An oil-filled track wheel must not slide along its fixed shaft. At each end of the shaft's journal a separate part takes the sideways push of the wheel's bush and hands it to the collar behind.
- Journal 29.95 mm in diameter, ending at 74 mm from the wheel's middle. The collar's flat floor is there.
- The bush's flange is 42 mm across, and its running face is at 52 mm when the wheel is centred. The wheel needs 0.3 mm of end float a side.
- Round it sits a seal ring with a 45 mm bore, one half turning, which must not be touched.
- It goes on from the shaft's end after the wheel is in place, and stays put.
- It runs in oil; 5,600 are needed a year.

The length follows from the float: the ring starts at 52.3 mm and ends flush with the journal at 74, so it is 21.7 mm long. Its back lies on the collar's floor, and a sideways push goes straight into the collar without relying on the press fit.

The bore is 29.9 mm, 0.05 mm tight on the journal. That keeps the ring from turning with the bush, and it can still be pressed on during assembly.

I match the outside to the bush's flange at 42 mm, so nearly the whole flange has a face to run on. The seal ring is then 1.5 mm away all round.

C45 turned from bar suits a plain ring in these numbers, and gives faces square to the bore in one clamping. All edges have 0.5 mm chamfers, which lead it onto the shaft and keep burrs out of the oil.

The part in OpenSCAD (millimetres):

```openscad
// Thrust ring. Pressed on the journal's end, flush with the shoulder; the bush's flange runs against it.

$fn = 96;

SEAL_Z = 62;
SEAL_H = 10;
SEAL_FLOAT = 2;
SEAL_FLOOR = SEAL_Z - SEAL_H - SEAL_FLOAT;
COLLAR_FLOOR = SEAL_Z + SEAL_H + SEAL_FLOAT;
BUSH_ID = 30;
BUSH_FLANGE = 42;
BUSH_WALL = 2;
THRUST_Z = SEAL_FLOOR + BUSH_WALL + 0.3;  // 0.3 end float a side
THRUST_BORE = BUSH_ID - 0.1;
CHAMFER = 0.5;

// Rectangular section with all four corners chamfered by c
module ring_section(r_in, r_out, h, c) {
    polygon([
        [r_in + c, 0],
        [r_out - c, 0],
        [r_out, c],
        [r_out, h - c],
        [r_out - c, h],
        [r_in + c, h],
        [r_in, h - c],
        [r_in, c]
    ]);
}

translate([0, 0, THRUST_Z])
    rotate_extrude()
        ring_section(THRUST_BORE / 2, BUSH_FLANGE / 2, COLLAR_FLOOR - THRUST_Z, CHAMFER);
```
